We need the wall of a grease reservoir that stands upright on an outdoor pump.

- It stands between two flat shoulders, 282 mm apart at 20 °C. Steel rods outside it set that distance and carry the clamping force.
- A spigot 146.5 mm across enters each end: 11 mm up from the lower shoulder and 15 mm down from the upper one.
- Each spigot carries an O-ring of 3 mm cord in a groove 142.2 mm across. The grooves lie 5 to 9 mm above the lower shoulder and 9 to 13 mm below the upper one. The cord needs 10 to 25% squeeze.
- A rotating wiper needs a 146 mm bore from 26 to 248 mm above the lower shoulder.
- The upper end sits in a recess 154 mm across.
- Capacity: at least 4 litres, with the level visible from outside.
- Load: 4 kg of grease in 3 g shocks, about 120 N sideways.
- Sun, and -25 to 70 °C.
- 2,000 a year.

The section is constant apart from the ends, so I saw it from extruded tube and machine only those. Polycarbonate lets the level show and stays tough in frost and shocks; a UV-stabilised grade suits the sun.

The stock is 152 mm across with a 3 mm wall, which gives the wiper its 146 mm bore. At 280 mm long it encloses 14.6² × π/4 × 28 = 4.7 litres, before the fittings inside are taken off.

The spigots are larger than that bore, so each end is opened to 147 mm. This squeezes the cord from 3 to 2.4 mm, or 20%. The sockets are 16 mm deep, because the upper spigot reaches 15 mm in when the tube touches the upper shoulder.

Each mouth widens to 148.5 mm. An O-ring on its groove measures about 142.2 + 2 × 3 = 148.2 mm, so the tube slides over it without cutting it.

The length leaves 2 mm of end play. From 20 to 70 °C the tube outgrows the steel rods by 280 × 53×10⁻⁶ × 50 = 0.7 mm.

CAD program (FreeCAD, mm):

```python
"""Tube."""

import math

import FreeCAD as App
import Part
from FreeCAD import Vector

TUBE_D = 152
TUBE_L = 280
TUBE_WALL, SOCKET_D, SOCKET_L, SOCKET_MOUTH, SOCKET_ANGLE = 3, 147, 16, 148.5, 40
TUBE_ID = TUBE_D - 2 * TUBE_WALL
LEAD_L = (SOCKET_MOUTH - SOCKET_D) / 2 / math.tan(math.radians(SOCKET_ANGLE / 2))


def turned(outline):
    """The solid of revolution about Z of a closed outline of (diameter, z) corners."""
    points = [Vector(d / 2, 0, z) for d, z in outline]
    section = Part.Face(Part.makePolygon(points + points[:1]))
    return section.revolve(Vector(0, 0, 0), Vector(0, 0, 1), 360)


# stands on the lower shoulder, with an O-ring inside each end; the steel rods put no load on it
tube = turned([
    (TUBE_D, 0),
    (TUBE_D, TUBE_L),
    # bored for the O-rings
    (SOCKET_MOUTH, TUBE_L),
    (SOCKET_D, TUBE_L - LEAD_L),
    (SOCKET_D, TUBE_L - SOCKET_L),
    (TUBE_ID, TUBE_L - SOCKET_L),
    (TUBE_ID, SOCKET_L),
    (SOCKET_D, SOCKET_L),
    (SOCKET_D, LEAD_L),
    (SOCKET_MOUTH, 0),
])

result = tube
Part.show(result)
```
